Under the body of a rideable walking robot hangs a round guard floor that keeps stones away from the battery's charging socket. Six of these parts hold it.

Requirements:
- They stand on a 110 mm radius, 60° apart. A hand must pass between two of them to the socket, which takes 90 mm.
- Above is a 12 mm aluminium plate with M8 threads right through.
- Below is a 5 mm floor with 6.6 mm holes, held by M6 × 16 screws from underneath.
- The distance from plate to floor is 275 mm.
- If the robot sinks on to a rock, the whole 400 kg, or 3.9 kN, may rest on one of them.
- Mud and rain.
- 30 a year.

This is a slender strut with a thread at each end, so it is turned from 14 mm 6061-T6 bar and anodised. Neighbouring posts stand 110 mm apart, which leaves 96 mm for the hand.

Buckling is the first question. A 14 mm bar, 275 mm long and pinned at its ends, holds about 17 kN, four times the worst load. The most pressed place is the upper shoulder, between its 13 mm edge and the 8 mm thread: 3.9 kN / 82 mm² = 48 MPa.

The upper end has its own M8 stud, 12 mm long, so it screws straight into the plate. A relief of 6 mm diameter and 2.5 mm length behind the thread lets the shoulder seat fully. The lower end is tapped M6, 14 mm deep; the floor's screws use 11 mm of that. Both ends of the barrel have 0.5 mm chamfers.

On a barrel that is round and smooth all along, a spanner can neither tighten the stud nor hold the post while a floor screw is undone, and the post may then unscrew from the plate instead. So this one has two milled flats for a 12 mm spanner, 10 mm long, that begin 20 mm above its lower end, where the bar is solid again above the tapped hole. Between them 144 mm² is left, which the worst load presses with 27 MPa, less than the upper shoulder.

The model, in FreeCAD:

```python
"""Cage post, drawn upside down: its upper shoulder lies on z = 0 with the threaded stud below, and its lower end, at z = 275, has a tapped hole."""

import FreeCAD as App
import Part
from FreeCAD import Vector

LEAD_IN = 0.5
PITCH = {3: 0.5, 4: 0.7, 5: 0.8, 6: 1, 8: 1.25, 12: 1.75}
CORE = {3: 2.5, 4: 3.3, 5: 4.2, 6: 5, 8: 6.8, 12: 10.2}
POST_D = 14
POST_L = 275
POST_STUD = 12
POST_THREAD, POST_RELIEF = 8, (6, 2.5)
TIE_HOLE, TIE_DEPTH = 6, 14  # tapped lower end
FLATS_W, FLATS_L, FLATS_UP = 12, 10, 20  # for a spanner: width across, length, and height above the lower end


def tapped(shape, place, d, depth):
    """Blind threads, drilled two pitches deeper."""
    down = Vector(0, 0, -1)
    thread = Part.makeCylinder(d / 2, depth, place, down)
    core = Part.makeCylinder(CORE[d] / 2, depth + 2 * PITCH[d], place, down)
    return shape.cut(thread).cut(core)


r, major, relief, neck = POST_D / 2, POST_THREAD / 2, POST_RELIEF[0] / 2, -POST_RELIEF[1]
points = [(0, -POST_STUD), (major - 1, -POST_STUD), (major, 1 - POST_STUD), (major, neck), (relief, neck), (relief, 0), (r - LEAD_IN, 0),
          (r, LEAD_IN), (r, POST_L - LEAD_IN), (r - LEAD_IN, POST_L), (0, POST_L)]
outline = Part.makePolygon([Vector(x, 0, z) for x, z in points + points[:1]])
post = Part.Face(outline).revolve(Vector(0, 0, 0), Vector(0, 0, 1), 360)
post = tapped(post, Vector(0, 0, POST_L), TIE_HOLE, TIE_DEPTH)
for s in (-1, 1):  # leaves the flats
    x = s * (FLATS_W + POST_D) / 2
    corner = Vector(x - POST_D / 2, -POST_D / 2, POST_L - FLATS_UP - FLATS_L)
    post = post.cut(Part.makeBox(POST_D, POST_D, FLATS_L, corner))

result = post
Part.show(result)
```
